Please design the cover that closes one long side of a linear rail against dust and dropped tips. Two go on each rail, so 1,000 a year, and one part should serve both sides.

Take z = 0 at the top of the rail body's side wall and y = 0 at the rail's centre plane. The wall top is 9 mm wide, with its outer face at y = 75. It has M3 threads, 7 mm deep, at y = 70, at 150 and 450 mm either side of mid-length. End housings stand 1,110 mm apart.

Inside, a slider runs the whole length. Its plate reaches y = 65 between z = 12 and 24, and its upright ear has its outer face at y = 54. The carriage passes above at z = 50. A separate top cover, with its top at z = 40, closes the middle of the rail out to y = 43. Sensors sit against the outer face, so nothing may stand past y = 75. The only load is a leaning hand.

One constant section over 1.1 m, and more than a kilometre of it a year, calls for an extrusion: 6063-T6, anodised, cut to 1,109 mm so that 0.5 mm stays free at each end.

The upright is 9 mm wide like the wall below it and 40 mm high, which leaves 10 mm under the carriage for screw heads. It is hollow, with 2 mm side walls, to save metal. Its inner face at y = 66 clears the slider's plate by 1 mm.

From its top a 2.5 mm flange reaches in to y = 55, 1 mm short of the moving ear. A lip that ends 6 mm below the top stiffens that free edge.

The flange alone keeps out neither dust nor dropped tips: wherever the carriage is not, it leaves the ear's slot open as far as the top cover, 12 mm wide, and dust and pipette tips would fall through. So each cover carries a self-adhesive brush strip along the whole top of its flange, with its bristles pointing inward. The strip's back lies from y = 60 to 66, clear of the screw heads, and is at most 8 mm high, which leaves 2 mm under the carriage. The bristles are 20 mm long, so they reach to y = 40, 3 mm past the top cover's edge, and give way to the ear.

Four 3.4 mm holes run down through the hollow for long M3 screws. They lie symmetrically about mid-length, so the same part, turned end for end, fits the other side.

The model, in CadQuery:

```python
"""Side cover. Here z = 0 is the rail's underside, 62 mm below the brief's datum at the wall's top; x = 0 is mid-length."""

import cadquery as cq


class BODY:
    x = (-485, 625)
    w = 150
    top = 62
    wall = 9


class SIDE_COVER:
    top = 102
    flange = 20
    t = 2.5
    lip = 6
    screw_y = 70
    screw_x = (-380, -80, 220, 520)


CLEAR = {3: 3.4}
BODY_LENGTH, BODY_MID = BODY.x[1] - BODY.x[0], sum(BODY.x) / 2

c, side = SIDE_COVER, BODY.w / 2
inner = side - c.flange
length = BODY_LENGTH - 1

hollow = (
    cq.Workplane("XY", origin=(0, side - BODY.wall / 2, (BODY.top + c.top) / 2))
    .box(length, BODY.wall - 4, c.top - BODY.top - 2 * c.t)
    .edges("|X")
    .fillet(1)
)

# the bought brush strip, stuck along the top of its flange to close the ear's slot, isn't drawn
cover = (
    cq.Workplane("YZ")
    .polyline([
        (side - BODY.wall, BODY.top), (side, BODY.top), (side, c.top), (inner, c.top), (inner, c.top - c.lip), (inner + c.t, c.top - c.lip),
        (inner + c.t, c.top - c.t), (side - BODY.wall, c.top - c.t),
    ])
    .close()
    .extrude(length / 2, both=True)
    .edges("|X and >Y")
    .chamfer(1)
    .cut(hollow)
)

screws = (
    cq.Workplane("XY", origin=(0, 0, c.top))
    .pushPoints([(x - BODY_MID, c.screw_y) for x in c.screw_x])
    .circle(CLEAR[3] / 2)
    .extrude(BODY.top - c.top)
)

result = cover.cut(screws)
```
